In the endoscope's light source, a servo turns a shutter that dims the beam smoothly from full light to none. I need the shutter.

Everything is measured from the servo's axis. The beam is 23 mm across, parallel to that axis and 36 mm from it. The servo turns 135 degrees, with 0.08 N m. You fasten to two M3 threads, 7 mm either side of the axis, on the line to the beam when the light is shut. The case's floor and cover leave a radius of 56 mm.

The beam comes from a 300 W lamp with its infrared already filtered out, and the shutter may stay closed for hours. Heat that reaches the servo shortens its life. Shut must mean shut, with a few degrees to spare for the servo's error. We build 250 a year.

The shutter lives in the beam, so it should reflect light rather than soak it up. I cut it from 1 mm 5052 aluminium and leave it bright; paint or black anodising would turn most of the beam into heat next to the servo. It is a flat laser-cut blank, tumbled to take off the burr.

The shape is a sector of 53 mm radius, 3 mm inside the room. Seen from the axis, the beam covers 18.6 degrees each way. The solid part covers 25, which leaves 6.4 degrees for the servo's error.

From there a curved slot, centred on the 36 mm radius, widens from a point to 26 mm, so the light grows gradually. At 135 degrees the middle of the beam has passed the slot's open end, and nothing covers it.

A 24 mm hub carries two 3.4 mm holes. Even bright, the shut vane takes up about 4 W and its hub runs 25 K warm, so it must not sit metal to metal on the servo. It stands on two PEEK spacers, 4 mm long, under M3 x 8 PEEK screws, and these pass only about 0.1 W. The vane weighs about 8 g, which asks less than 0.005 N m of the servo.

The part in CadQuery (millimetres):

```python
"""Attenuator vane. Shuts the beam as drawn; as it turns, a widening slot lets more and more through. Shut, it takes up 4 W of the filtered beam, and its hub runs 25 K warm."""

import math

import cadquery as cq

CLEAR = {3: 3.4, 4: 4.5, 5: 5.5, 6: 6.6, 8: 9.0}
PORT_X = -136
VANE_X = -100
VANE_R = 53
VANE_T = 1
VANE_SHUT = 25
VANE_END = 125
HORN_HOLES = [(-7, 0), (7, 0)]


def polar(r, angle):
    return r * math.cos(math.radians(angle)), r * math.sin(math.radians(angle))


beam, middle = VANE_X - PORT_X, (VANE_SHUT + VANE_END) / 2

vane = (
    cq.Workplane("XY")
    .moveTo(*polar(VANE_R, -VANE_SHUT))
    .lineTo(0, 0)
    .lineTo(*polar(beam - 13, VANE_END))
    .threePointArc(polar(beam - 6.5, middle), polar(beam, VANE_SHUT))
    .threePointArc(polar(beam + 6.5, middle), polar(beam + 13, VANE_END))
    .lineTo(*polar(VANE_R, VANE_END))
    .threePointArc(polar(VANE_R, middle), polar(VANE_R, -VANE_SHUT))
    .close()
    .extrude(VANE_T)
)
hub = cq.Workplane("XY").circle(12).extrude(VANE_T)

result = (
    vane.union(hub)
    .faces(">Z")
    .workplane(origin=(0, 0, 0))
    .pushPoints(HORN_HOLES)
    .hole(CLEAR[3])
)
```
